The shaft joins the cross handle of a tooth key to its gum rest, and houses the spring bolt that holds the hook. Positions are x along the handle's turning axis from the handle's middle, and z above it.

- Carry 5 N m either way.
- Handle and lug plate: 6.00 mm square holes, filling x = −8 to 10.21. An M3 screw with a 5.5 mm shank seats at x = −8 and must nip the handle by 0.05 mm.
- Gum rest: 5.00 mm square hole centred at z = 2, bearing face at x = 118.5. Its M3 screw, also 5.5 mm long, seats at x = 128.
- Bolt at z = 12: body 3.2 mm, x = 100.5 to 116.5 when shut. It draws back 6 mm. Its spring needs a floor at x = 87.
- A 1.96 mm stud rises from the bolt at x = 102.5 and must stop it at both ends.
- A thumb plate with a 3.45 mm hollow radius slides on top.
- Leave 7 mm of height free from x = 67 to 107.
- Period look, indoor use, 200 a year.

The line must leave the axis, clear the teeth and come back, with a deep foot at the end. I cast it in 42CrMo4, turn the collar and baluster, and harden it to 44 HRC. The squares are ground afterwards.

- **Tang:** 6.04 mm square for a drive fit, with a tapered end. It stops at x = −7.95, so the screw nips the handle and then seats on steel.
- **Crank:** 12 mm rise and a 6.8 mm rod, which leaves at least 8.3 mm free.
- **Bore and slot:** 3.4 mm and 2.1 mm wide, kept small because the rod round them carries the torque. As an open tube it sees 3 × 5,000 / (13.9 × 1.7²) = 370 MPa in shear, about half of yield.
- **Stops:** the slot is 7.96 mm long, so a 1.96 mm stud travels 6 mm.
- **Front square:** 4.98 mm and 8 mm long. It ends 1.5 mm short of the screw's seat, so the screw clamps the rest against the foot.

The model, in FreeCAD:

```python
"""Shaft."""

import math

import FreeCAD as App
import Part
from FreeCAD import Vector

VEE = 60  # included angle of the tang's tapered end
FRONT_SEAT, BACK_SEAT = 9, -8  # flats for lug plate and tang screw
TANG_HOLE = 6  # square, broached in handle and lug plate
LUG_T = 1.21
TANG, TANG_R, TANG_LEAD = TANG_HOLE + 0.04, 0.3, 0.5  # a drive fit, with a tapered end
TANG_END = BACK_SEAT + 0.05  # the screw nips the handle, and then seats on the tang
COLLAR_X, COLLAR_R, COLLAR_T = FRONT_SEAT + LUG_T, 6.1, 1.2
RIM_X, NOTCHES, NOTCH_DEPTH = COLLAR_X + COLLAR_T, 48, 0.3
RING_X = 42
ROD_R, ELBOW_R, CRANK = 3.4, 3.6, 12
LOWER_ELBOW, UPPER_ELBOW = 57.5, 65
NOSE_X, NOSE_R = 116.5, 2.9
FOOT = [(105, 8.5, 15.4, 3.4), (108, 8.3, 15.4, 3.4), (110.5, 7.2, 15.4, 3.4),  # x, underside, top, half width
        (112.2, 4.6, 15.4, 3.4), (113.4, 1.2, 15.3, 3.3), (114.8, -1, 15.1, 3.2)]
SQUARE_HOLE, SQUARE_L, SQUARE_R = 5, 8, 0.5  # drives the bolster
SQUARE = SQUARE_HOLE - 0.02
BORE_D, BORE_FLOOR, SLOT_W = 3.4, 87, 2.1  # narrow, as the rod round them carries all the torque
BOLSTER_X = 118.5
BOLSTER_Z = 2
BOSS = (BOLSTER_X, -1.6, 6, 3.5)  # the face of the foot that it bears on
SCREW_D = 3
SCREW_PITCH = 0.5
SCREW_THREAD, SCREW_HOLE = 6, 7.5  # depths in square and tang
STROKE, STUD_X = 6, 102.5
PLATE_HOLE = 2
SHOULDER_D = PLATE_HOLE - 0.04
AXIS = Vector(1, 0, 0)


def across(x, z=0):
    """The plane square to the shaft at x, with its origin at height z."""
    return App.Placement(Vector(x, 0, z), App.Rotation(Vector(1, 1, 1), 120))


def cylinder(x, z, radius, length):
    """A cylinder along the shaft, from x on, at height z."""
    shape = Part.makeCylinder(radius, length)
    shape.Placement = across(x, z)
    return shape


def rounded_square(side, radius, length):
    """A square bar with round corners, standing on the origin."""
    bar = Part.makeBox(side, side, length, Vector(-side / 2, -side / 2, 0))
    return bar.makeFillet(radius, [e for e in bar.Edges if e.BoundBox.ZLength > length / 2])


def slot(length, width):
    """Outline of a slot along X, centred on the origin."""
    r = width / 2
    c = length / 2 - r
    return Part.Wire([
        Part.LineSegment(Vector(-c, r, 0), Vector(c, r, 0)).toShape(),
        Part.Arc(Vector(c, r, 0), Vector(c + r, 0, 0), Vector(c, -r, 0)).toShape(),
        Part.LineSegment(Vector(c, -r, 0), Vector(-c, -r, 0)).toShape(),
        Part.Arc(Vector(-c, -r, 0), Vector(-c - r, 0, 0), Vector(-c, r, 0)).toShape(),
    ])


def foot_section(x, under, top, half):
    wire = slot(top - under, 2 * half)
    upright = App.Placement(Vector(0, 0, 0), App.Rotation(Vector(0, 0, 1), 90))
    wire.Placement = across(x, (under + top) / 2) * upright
    return wire


def loft(rows):
    return Part.makeLoft([foot_section(*row) for row in rows], True, False, False, 8)


def arc(start, middle, end):
    return Part.Arc(Vector(*start), Vector(*middle), Vector(*end)).toShape()


def radius_arc(start, end, radius):
    """An arc that bulges to the left of the way from start to end."""
    start, end = Vector(*start), Vector(*end)
    chord = end - start
    sag = radius - math.sqrt(radius ** 2 - (chord.Length / 2) ** 2)
    middle = (start + end) * 0.5 + Vector(-chord.y, chord.x, 0) * (sag / chord.Length)
    return Part.Arc(start, middle, end).toShape()


def tangent_arc(edge, end):
    """An arc that carries on smoothly from the end of an edge."""
    start, end = edge.valueAt(edge.LastParameter), Vector(*end)
    tangent = edge.tangentAt(edge.LastParameter)
    chord = end - start
    length = chord.Length
    direction = chord * (1 / length)
    middle = start + (tangent + direction) * (length / 2 / (1 + tangent.dot(direction)))
    return Part.Arc(start, middle, end).toShape()


def baluster_outline():
    """Collar, neck, bead, baluster, double ring and the taper to the crank, as (x, radius)."""
    rim = radius_arc((RIM_X, 5.8), (14.5, 4.5), 6)
    neck = tangent_arc(rim, (18.2, 3.9))
    bead = arc((18.2, 3.9), (18.9, 4.45), (19.7, 4.3))
    belly = arc((19.7, 4.3), (26.5, 5.2), (32, 4.55))
    waist = tangent_arc(belly, (RING_X - 1.8, 3.7))
    ring_1 = radius_arc((RING_X - 1.8, 3.7), (RING_X - 0.7, 4.2), 1.2)
    ring_2 = arc((RING_X - 0.7, 4.2), (RING_X, 4.7), (RING_X + 0.8, 4.1))
    rest = Part.makePolygon([
        Vector(RING_X + 0.8, 4.1, 0),
        Vector(LOWER_ELBOW, ROD_R, 0),
        Vector(LOWER_ELBOW, 0, 0),
        Vector(COLLAR_X, 0, 0),
        Vector(COLLAR_X, COLLAR_R, 0),
        Vector(RIM_X, COLLAR_R, 0),
        Vector(RIM_X, 5.8, 0),
    ])
    return Part.Wire([rim, neck, bead, belly, waist, ring_1, ring_2] + rest.Edges)


def shaft_body():
    """The shaft from collar to foot, without its squares and holes."""
    body = Part.Face(baluster_outline()).revolve(Vector(0, 0, 0), AXIS, 360)
    notch = Part.Face(Part.makePolygon([
        Vector(COLLAR_X, COLLAR_R + NOTCH_DEPTH, 0),
        Vector(COLLAR_X, COLLAR_R, NOTCH_DEPTH),
        Vector(COLLAR_X, COLLAR_R - NOTCH_DEPTH, 0),
        Vector(COLLAR_X, COLLAR_R, -NOTCH_DEPTH),
        Vector(COLLAR_X, COLLAR_R + NOTCH_DEPTH, 0),
    ])).extrude(AXIS * COLLAR_T)
    notches = [notch.rotated(Vector(0, 0, 0), AXIS, i * 360 / NOTCHES) for i in range(NOTCHES)]
    body = body.cut(Part.makeCompound(notches))
    # crank: a riser with round elbows, and the straight rod
    lower, upper = Vector(LOWER_ELBOW, 0, 0), Vector(UPPER_ELBOW, 0, CRANK)
    along = (upper - lower).normalize()
    side = Vector(0, 1, 0).cross(along)
    diagonal = ELBOW_R / math.sqrt(2)
    start, end = lower - along * ELBOW_R, upper + along * ELBOW_R
    riser = Part.Face(Part.Wire([
        Part.Arc(start, lower + (side - along) * diagonal, lower + side * ELBOW_R).toShape(),
        Part.LineSegment(lower + side * ELBOW_R, upper + side * ELBOW_R).toShape(),
        Part.Arc(upper + side * ELBOW_R, upper + (side + along) * diagonal, end).toShape(),
        Part.LineSegment(end, start).toShape(),
    ])).revolve(lower, along, 360)
    rod = cylinder(UPPER_ELBOW, CRANK, ROD_R, FOOT[0][0] - UPPER_ELBOW)
    # the foot drops to the bolster; the nose stands out of its slanted front
    foot = loft(FOOT)
    toe = loft([FOOT[-1], BOSS])
    nose = cylinder(FOOT[-1][0], CRANK, NOSE_R, NOSE_X - FOOT[-1][0])
    return body.fuse(riser).fuse(rod).fuse(foot).fuse(toe).fuse(nose)


def stud_slot():
    """The slot whose ends stop the catch."""
    shape = Part.Face(slot(STROKE + SHOULDER_D, SLOT_W)).extrude(Vector(0, 0, 2 * ROD_R))
    return shape.translated(Vector(STUD_X - STROKE / 2, 0, CRANK))


def tang_tip():
    """The tapered end of the tang, standing on the origin."""
    inset = TANG_LEAD * math.tan(math.radians(VEE / 2))
    corner = TANG / 2 - TANG_R
    base, top = TANG / 2, TANG / 2 - inset
    flanks = Part.Face(Part.makePolygon([
        Vector(-corner, -base, 0),
        Vector(-corner, base, 0),
        Vector(-corner, top, TANG_LEAD),
        Vector(-corner, -top, TANG_LEAD),
        Vector(-corner, -base, 0),
    ])).extrude(Vector(2 * corner, 0, 0))
    cone = Part.makeCone(TANG_R, TANG_R - inset, TANG_LEAD,
                         Vector(corner, corner, 0), Vector(0, 0, 1), 90)
    origin, up = Vector(0, 0, 0), Vector(0, 0, 1)
    parts = [flanks.rotated(origin, up, 90)]
    parts += [cone.rotated(origin, up, 90 * i) for i in range(4)]
    return flanks.multiFuse(parts).removeSplitter()


tang_length = COLLAR_X - TANG_END - TANG_LEAD
tang = rounded_square(TANG, TANG_R, tang_length)
tang = tang.fuse(tang_tip().translated(Vector(0, 0, tang_length)))
tang.Placement = App.Placement(Vector(COLLAR_X, 0, 0), App.Rotation(Vector(0, 1, 0), -90))
# square for the bolster; it and the tang are tapped for their screws
square = rounded_square(SQUARE, SQUARE_R, SQUARE_L)
square.Placement = across(BOLSTER_X, BOLSTER_Z)
shaft = shaft_body().fuse(tang).fuse(square)
for diameter, depth in [(SCREW_D, SCREW_THREAD), (SCREW_D - SCREW_PITCH, SCREW_HOLE)]:
    shaft = shaft.cut(cylinder(BOLSTER_X + SQUARE_L - depth, BOLSTER_Z, diameter / 2, depth))
    shaft = shaft.cut(cylinder(TANG_END, 0, diameter / 2, depth))
# bore for bolt and spring, and the slot that ends the stroke
shaft = shaft.cut(cylinder(BORE_FLOOR, CRANK, BORE_D / 2, BOLSTER_X - BORE_FLOOR))
shaft = shaft.cut(stud_slot())

result = shaft.removeSplitter()
Part.show(result)
```
